The eye at the end of a motion platform's leg swings on this part, up to 42° each way and with up to 10.2 kN across it. Two sealed needle bearings in the eye, each 16 mm wide for a 20 mm shaft and without inner rings, are centred 8.5 mm either side of the middle. Beyond them the part is held fast in a steel frame 64 mm wide, with a gap of 37.2 mm for the eye and bores of 19.96 mm. A 36 mm cap closes each end, drawn up by an M10 countersunk screw that reaches 13 mm past it. Tightening the caps must not squeeze the frame's two sides together. The joint is greased for life, and 180 parts are made a year.

Needles run straight on the surface, so it must be hard, while the core stays tough under bending. 16MnCr5 is turned, case-hardened and ground to 19.99 mm over its whole length. That one diameter suits the bearings and presses into the frame's bores with 0.03 mm of interference.

The length is 64.3 mm, so 0.15 mm stands proud at each end. The caps then tighten on the pin and leave the frame unstressed.

Each end is threaded M10, 20 mm deep. The tap drill goes deeper, past the bearings' centres, so the section there is 20 mm with an 8.5 mm hole. With supports at the middle of the frame's sides, the moment is 5.1 kN x 16.8 mm = 86 N m, and the stress about 113 MPa. Chamfers of 0.5 mm lead the pin in.

CAD program (CadQuery, mm):

```python
"""Upper pin."""

import cadquery as cq

JOURNAL = 19.99
CAP_THREAD = 20
GIMBAL_W = 64
PIN_PROUD = 0.15  # at each end, so that the caps tighten on the upper pin and don't bend the gimbal
UPPER_PIN_L = GIMBAL_W + 2 * PIN_PROUD
LEAD_IN = 0.5
METRIC = {4: (0.7, 3.3, 4.5, 8, 4.5), 5: (0.8, 4.2, 5.5, 10, 5.5), 6: (1, 5, 6.6, 11, 6.5), 8: (1.25, 6.8, 9, 14, 8.5), 10: (1.5, 8.5, 11, 18, 10.5), 16: (2, 14, 17.5, 26, 16.5)}


def tapped(d, deep, spare=3):
    """Cutter for a blind tapped hole down from the origin, drilled spare pitches deeper."""
    pitch, core = METRIC[d][:2]
    drilled = deep + spare * pitch
    return (
        cq.Workplane("XZ")
        .polyline([
            (0, 0),
            (d / 2, 0),
            (d / 2, -deep),
            (core / 2, -deep),
            (core / 2, -drilled),
            (0, -drilled - 0.3 * core),
        ])
        .close()
        .revolve(360, (0, 0), (0, 1))
    )


d = JOURNAL
length = UPPER_PIN_L

thread = tapped(10, CAP_THREAD).translate((0, 0, length / 2))

pin = (
    cq.Workplane("XY")
    .circle(d / 2)
    .extrude(length / 2, both=True)
    .faces("<Z or >Z")
    .edges()
    .chamfer(LEAD_IN)
    .cut(thread)
    .cut(thread.rotate((0, 0, 0), (1, 0, 0), 180))
)

result = pin
```
